- Carries the fixed axle of a line idler past the end of a beam.
- Datum: the axle's centre, on the front face of the beam's web.
- Axle: an M8 bolt, clamped with washers 16 mm across on both sides.
- The web ends 20 mm short of the axle. It has M3 dowel holes 25 and 45 mm back from the axle, 7.5 mm below its height, and M5 accessory places at the same distances, 7.5 above.
- The beam's flanges lie 18.5 mm above and below the axle's height and end with the web.
- Moving carriage parts pass 8 mm in front of the web's face.
- The line pulls the idler toward the beam with 60 N at rest and 88 N at a motor stall, 15.1 mm in front of the web's face.
- Dry indoor use, 20 pieces a year.

A plain strip does this job: 60 x 30 mm of 6 mm plywood, cut by laser, with the M3 holes drilled. It leaves 2 mm to the passing carriage and 3.5 mm to each flange.

The 8.4 mm axle hole sits 10 mm from the outer end, so the 16 mm washers bear fully on wood. Two 3.1 mm holes fit the M3 screws as dowels and keep the axle in line. The 5 mm holes above them continue the accessory row.

The line pulls 12.1 mm in front of the strip's mid-plane, so a stall bends it with 88 x 12.1 = 1,065 N mm. Through a pair of screw holes 21.9 mm of height is left, with a section modulus of 131 mm³: 8 MPa. At the axle hole 21.6 mm is left, and the stress is much the same. Plywood carries that with a good margin.

The part in FreeCAD (millimetres):

```python
"""Idler plate. Carries the idler's axle, at the origin, beyond the end of the web."""

import FreeCAD as App
import Part
from FreeCAD import Vector

PLY = 6
M8_HOLE = 8.4
M3_CLOSE = 3.1
BEAM_LENGTH = 400
PITCH = 20
TAB = 10
GRID_HOLE = 5
ROW_GAP = 15
BAYS = BEAM_LENGTH // PITCH
TABS_Y = [(k + 1) * PITCH - TAB / 2 for k in range(BAYS)]
TAIL_HEIGHT = 30
IDLER_PLATE_START = 370
IDLER_PLATE_LENGTH = 60
IDLER_Y = 420
IDLER_PLATE_HOLES_Y = TABS_Y[-2:]

plate = Part.makeBox(
    IDLER_PLATE_LENGTH,
    TAIL_HEIGHT,
    PLY,
    Vector(IDLER_PLATE_START - IDLER_Y, -TAIL_HEIGHT / 2, 0),
)
holes = [Part.makeCylinder(M8_HOLE / 2, PLY)]
for y in IDLER_PLATE_HOLES_Y:
    holes.append(Part.makeCylinder(GRID_HOLE / 2, PLY, Vector(y - IDLER_Y, ROW_GAP / 2, 0)))
for y in IDLER_PLATE_HOLES_Y:
    holes.append(Part.makeCylinder(M3_CLOSE / 2, PLY, Vector(y - IDLER_Y, -ROW_GAP / 2, 0)))  # under the screw heads
plate = plate.cut(holes)

result = plate
Part.show(result)
```
